For the palm side of a toy's left forearm, a half shell is needed, 100,000 a year, that closes on the back half and keeps an elbow at whatever angle the child sets. Measured from the elbow axis toward the hand and from the seam, the back half has an elbow pin 4.9 mm across that ends 1 mm in front of the seam, a screw boss at 15.5 mm that ends at the seam, both drilled for 2.2 x 6.5 mm tapping screws with 4.2 mm heads, and two 1.5 mm holes at 14.5 mm, 12.5 mm either side; the upper arm's hub turns on the pin and ends 0.2 mm behind the seam, with an O-ring of 5 mm bore and 1.5 mm cord round the pin in front of it. Two 0.8 mm leads run through to the hand, a glove with a 23 mm neck and a 25.7 mm flange sits 2 to 3.7 mm inside the wrist end at 26 mm, and the upper arm folds up to 76 degrees from straight.

The O-ring holds the elbow, so this half has to squeeze it by a set amount. A tube 7.6 mm across ends 1 mm in front of the seam, where it meets the back half's pin. That leaves 1.2 mm for the 1.5 mm ring, a squeeze of 20% however hard the screw is driven.

A second tube meets the cuff boss. Both have 2.4 mm clearance holes and sunk heads on the palm side, where they show least. The leads pass beside the tubes.

Two pins, 1.35 mm across and 1.6 mm long, line up the cuff's seam. A groove near the wrist takes the glove's flange. The slanted mouth has a rim raised by 0.45 mm; at full fold its edge meets the underside of the upper arm and stops it.

It is moulded in white ABS with a wall of about 1.4 mm, or 1.8 mm in the cuff, and draws square to the seam, so tubes, pins and groove need no side cores.

The part in build123d (millimetres):

```python
"""Left sleeve front, mirrored from the right one: x = 0 is the elbow axis, with the hand toward -x; z = 0 is the seam, with the palm side toward -z."""

from functools import cache
from math import cos, radians, sin, tan
from build123d import *

X, Y, Z = Vector(1, 0, 0), Vector(0, 1, 0), Vector(0, 0, 1)
PILOT_D = 1.8
PILOT_DEPTH = 5.8
CLEAR_D = 2.4
BOSS_D, COUNTERBORE_D, TUBE_D, SEAT_T = 5, 4.7, 7.4, 1.5
HUB_Z = (-1, 7.6)
SLEEVE = [(-24, 8.8), (-9, 12.2), (6, 12.6)]  # along the forearm from the elbow, radius
MOUTH_X, MOUTH_RIM, MOUTH_WAY = -9, 2.2, Vector(-1, 0.85, 0.38).normalized()
MOUTH_TIP_X, MOUTH_TIP_WAY = -16.2, Vector(-1, 0.2, 0.1).normalized()
HOOP = [(-14, 53), (-6, 53), (1, 49), (4.6, 33), (3.6, 14), (-0.5, 4), (-5, 3)]  # the ridge round the elbow pad: x, degrees outward from the back
CUFF_X = 10
CUFF_R = 15.2
WRIST_X = 26
WRIST_R = 11.5
CUFF_SCREW_X = 15.5
BUTTON, BUTTON_D = (18.5, 28), 8.6  # on the cuff: x, degrees outward from the back


def polar(r, angle, origin=(0, 0)):
    return origin[0] + r * cos(radians(angle)), origin[1] + r * sin(radians(angle))


def peg(at, way, d, length, draft=1.0):
    """A round post or core pin: d across at its start, narrowing by the draft."""
    plane, tip = Plane(Vector(at), z_dir=way), d / 2 - length * tan(radians(draft))
    return Solid.make_cone(d / 2, tip, length, plane) if draft else Solid.make_cylinder(d / 2, length, plane)


def rounded(w, h, r):
    wire = Wire.make_rect(w, h)
    return wire.fillet_2d(r, wire.vertices()) if r else wire


def block(at, way, w, h, length, draft=1.0, r=0.0):
    """A rib, pad or window, w along x (along y, if it points along x) by h at its start, narrowing by the draft."""
    plane, lean = Plane(Vector(at), x_dir=Y if abs(way.X) > 0.9 else X, z_dir=way), length * tan(radians(draft))
    return Solid.make_loft([plane * rounded(w, h, r), plane.offset(length) * rounded(w - 2 * lean, h - 2 * lean, r and r - lean)], ruled=True)


def beyond(at, way, size=400):
    """All that lies on one side of a plane."""
    return block(at, way, size, size, size / 2, 0)


def ball(at, r, seam=-Z, poles=X):
    return Solid.make_sphere(r, Plane(Vector(at), x_dir=seam, z_dir=poles))


def path(points, plane=Plane.XY):
    """A closed face through points. A point in a list of its own is the middle of an arc."""
    spots = [plane.from_local_coords(p[0] if isinstance(p, list) else p) for p in (*points, points[0])]
    edges, k = [], 0
    while k < len(points):
        arc = k + 1 < len(points) and isinstance(points[k + 1], list)
        edges.append(Edge.make_three_point_arc(*spots[k : k + 3]) if arc else Edge.make_line(*spots[k : k + 2]))
        k += 2 if arc else 1
    return Face(Wire(edges))


def turned(profile, at, axis, seam):
    """A profile of (along the axis, radius), turned all round."""
    return Solid.revolve(path(profile, Plane(Vector(at), x_dir=axis, z_dir=axis.cross(seam))), 360, Axis(at, axis))


def common(a, *others):
    for b in others:
        a = Compound(a.intersect(b).solids())
    return a


def less(a, *others):
    return Compound(a.cut(*others).solids())


def both(a, *others):
    return Compound(a.fuse(*others).solids())


def pilot(at, way, depth=PILOT_DEPTH):
    return peg(at, way, PILOT_D, depth, 0.6)


def screw_way(at, way, length):
    """Clearance hole and counterbore of a tapping screw, from the face that is drawn tight toward the screw's head."""
    return [peg(Vector(at) - way * 0.5, way, CLEAR_D, SEAT_T + 1, 0), peg(Vector(at) + way * SEAT_T, way, COUNTERBORE_D, length, -0.6)]


def sleeve_body(proud):
    return turned([(SLEEVE[0][0], 0), *[(x, r + proud) for x, r in SLEEVE], (CUFF_X + 1, SLEEVE[-1][1] + proud), (CUFF_X + 1.2, 0)], (0, 0, 0), X, Y)


def mouth(back):
    """All that the slanted mouth of the sleeve takes away, with its blunted tip."""
    return both(*[beyond(Vector(x, 0, 0) - way * back, way, size) for x, way, size in ((MOUTH_X, MOUTH_WAY, 120), (MOUTH_TIP_X, MOUTH_TIP_WAY, 90))])


def mouth_rim():
    """The raised rim round the mouth, seen from the back; its step leans for draft."""
    edge = [polar3(SLEEVE[1][1], angle) for angle in (12, 90, 168)]
    a, b, c = [(MOUTH_X - (MOUTH_RIM + p.dot(MOUTH_WAY)) / MOUTH_WAY.X, p.Y) for p in edge]
    return Solid.extrude(path([(a[0], 16), a, [b], c, (c[0], -16), (-40, -16), (-40, 16)], Plane.XY.offset(-1)), Vector(-0.6, 0, 17))


def sleeve_radius(x):
    (x0, r0), (x1, r1) = SLEEVE[:2] if x < SLEEVE[1][0] else SLEEVE[1:]
    return r0 + (r1 - r0) * (x - x0) / (x1 - x0)


def on_sleeve(x, angle, r):
    return Vector(x, 0, 0) + polar3(r, 90 + angle)


def sleeve_bore(side):
    """The inside of the sleeve, with a groove for the glove's flange."""
    r, end = SLEEVE[-1][1], WRIST_X
    neck = WRIST_R + 0.15
    bore = [(-30, 0), (-30, SLEEVE[0][1] - 1.8), *[(x, r - 1.4) for x, r in SLEEVE], (CUFF_X, r - 1.2), (CUFF_X + 2, CUFF_R - 1.8),
        (end - 5.3, CUFF_R - 2), (end - 5.2, neck), (end - 3.8, neck), (end - 3.7, neck + 1.4), (end - 1.9, neck + 1.4), (end - 1.8, neck),
        (end + 1, neck), (end + 1.7, 0)]
    return turned(bore, (0, 0, 0), X, -side * Z)


def sleeve_half(side):
    """side 1 is the back of the forearm, -1 the palm side."""
    r, end, way = SLEEVE[-1][1], WRIST_X, side * Z
    cuff = [(CUFF_X - 4.6, 0), (CUFF_X - 4.5, r - 0.5), [(CUFF_X - 3, r + 0.7)], (CUFF_X - 1.2, r + 1), (CUFF_X - 0.1, CUFF_R - 0.6),
        [(CUFF_X + 0.5, CUFF_R - 0.15)], (CUFF_X + 1.3, CUFF_R), (end - 1.6, CUFF_R - 0.4), [(end - 0.6, CUFF_R - 0.8)], (end - 0.1, CUFF_R - 1.8),
        (end + 0.3, 0)]
    with BuildPart() as half:
        add([sleeve_body(0), turned(cuff, (0, 0, 0), X, -way), common(sleeve_body(0.45), mouth_rim() if side > 0 else mouth(MOUTH_RIM))])
        split(bisect_by=Plane((0, 0, 0), z_dir=way), keep=Keep.TOP)
        if side > 0:
            line = Edge.make_spline([on_sleeve(x, angle, sleeve_radius(x) - 1.9) for x, angle in HOOP])
            add(Solid.sweep(Wire.make_circle(2.4, Plane(line @ 0, z_dir=line % 0)), line, make_solid=True))
            x, angle = BUTTON
            dimple = common(peg(on_sleeve(x, angle, CUFF_R) - Z * 5, Z, BUTTON_D, 10, -3),
                less(peg((CUFF_X, 0, 0), X, 40, 20, 0), peg((0, 0, 0), X, 2 * CUFF_R - 1.9, 40, 0)))
            add(less(dimple, ball(on_sleeve(x, angle, CUFF_R - 7.1), 7.3)), mode=Mode.SUBTRACT)
        add([sleeve_bore(side), mouth(0)], mode=Mode.SUBTRACT)

        # Elbow pin, cuff screw and the key of the glove
        limit = both(sleeve_body(-0.7), peg((CUFF_X + 0.5, 0, 0), X, 2 * CUFF_R - 2.4, 10, 0))
        if side > 0:
            pin = Vector(0, 0, HUB_Z[0])
            add([common(peg(at, Z, d, 16, -0.6), limit) for at, d in ((pin, BOSS_D - 0.1), ((0, 0, HUB_Z[1]), 6.6), ((CUFF_SCREW_X, 0, 0), BOSS_D - 0.4))])
            add([pilot(pin, Z, 11.5), pilot((CUFF_SCREW_X, 0, 0), Z, 12)], mode=Mode.SUBTRACT)
            add(block((end - 2.8, 0, WRIST_R + 0.45), Z, 2.6, 11, 1.3, 0))
        else:
            seats = ((0, 0, HUB_Z[0]), (CUFF_SCREW_X, 0, 0))
            add([common(peg(at, -Z, d, 16, -0.6), limit) for at, d in zip(seats, (TUBE_D + 0.2, TUBE_D - 0.2))])
            add([cut for at in seats for cut in screw_way(at, -Z, 16)], mode=Mode.SUBTRACT)
        pins = [(CUFF_X + 4.5, s * (CUFF_R - 2.7)) for s in (-1, 1)]
        add([common(peg((x, y, 0), way, 3.4, 9, -0.6), limit) for x, y in pins])
        if side > 0:
            add([peg((x, y, 0), Z, 1.5, 2.2, 0) for x, y in pins], mode=Mode.SUBTRACT)
        else:
            add([peg((x, y, 0), Z, 1.35, 1.6, 2) for x, y in pins])
    return half


@cache
def make_right_sleeve_front():
    return sleeve_half(-1).part


def polar3(r, angle):
    """A vector square to x, at an angle from y toward z."""
    return Vector(0, *polar(r, angle))


make = make_right_sleeve_front

with BuildPart() as part:
    add(mirror(make(), Plane.YZ, mode=Mode.PRIVATE))

result = part.part
```
